An ultrasonic atomizer stands in a small basin, and a pump sends it 2 L/min. Two upright pipes pass through the basin's floor: one brings the liquid, the other is the overflow that sets the level. Make one pipe that does both.

Heights are from the top of the basin's floor.
- Floor: PP, 8 mm thick, with 16.2 mm holes.
- Atomizer discs at 24 mm. With the pump running, the liquid should stand 40 mm above them.
- Below, each pipe enters a silicone hose of 16 mm bore that reaches from −58 to −30 mm. Another pipe fills it up to −46 mm. A clip 5 mm wide closes round it between −37 and −32 mm.

Fitting the hose takes about 50 N. The liquid is mild disinfectant. 600 a year.

The running level is 24 + 40 = 64 mm. The overflow's lip must lie lower by the depth of the flow over it. For 2 L/min over a round lip of 14 mm mean diameter, (Q / 1.7πd)^⅔ gives about 6 mm. So the lip stands at 58 mm; the level is to be tested.

Downwards the pipe ends at −42 mm, 4 mm short of its neighbour and 12 mm inside the hose. That makes it 100 mm long. As the feed, the same pipe opens at the same height, so a stopped pump cannot drain the basin below the lip.

It is sawn from 16 × 2 mm PP pipe, which welds to the PP floor. Only the foot is turned: a 2.5 mm taper starts the hose, and a waist 7 mm long and 0.5 mm deep lies under the clip, so the hose cannot creep off. The wall there is still 1.5 mm.

The model, in FreeCAD:

```python
"""Standpipe. z = 0 on its foot, 42 mm below the top of the basin's floor."""

import FreeCAD as App
import Part
from FreeCAD import Vector

PLATE_T = 4
TOP_SHELF_Z = 789
PP_T = 8
PIPE_D = 16
PIPE_WALL = 2
HOSE_Z = 757
LEAD_IN, BARB, BARB_DEEP = (2.5, 0.9), (4, 11), 0.5  # pipe ends: a taper of 20 degrees, and a waist for the hose clip
ATOMIZER_H = 27
LIQUID = 40
DISC_SINK, WEIR_HEAD = 3, 6  # the discs lie under the atomizer's top; with the pump running, the liquid stands over the overflow's lip
TOP_SHELF_TOP = TOP_SHELF_Z + PLATE_T
BASIN_FLOOR = TOP_SHELF_TOP + PP_T
WEIR_Z = BASIN_FLOOR + ATOMIZER_H - DISC_SINK + LIQUID - WEIR_HEAD


def spigot(d, wall, length):
    """A pipe whose foot is tapered, and waisted for a hose clip."""
    r, (reach, slim) = d / 2, LEAD_IN
    taper = Part.makeCone(r - slim, r, reach)
    collar = Part.makeCylinder(r, BARB[0] - reach, Vector(0, 0, reach))
    waist = Part.makeCylinder(r - BARB_DEEP, BARB[1] - BARB[0], Vector(0, 0, BARB[0]))
    shank = Part.makeCylinder(r, length - BARB[1], Vector(0, 0, BARB[1]))
    bore = Part.makeCylinder(r - wall, length)
    return taper.multiFuse([collar, waist, shank]).cut(bore).removeSplitter()


result = spigot(PIPE_D, PIPE_WALL, WEIR_Z - HOSE_Z - 2)
Part.show(result)
```
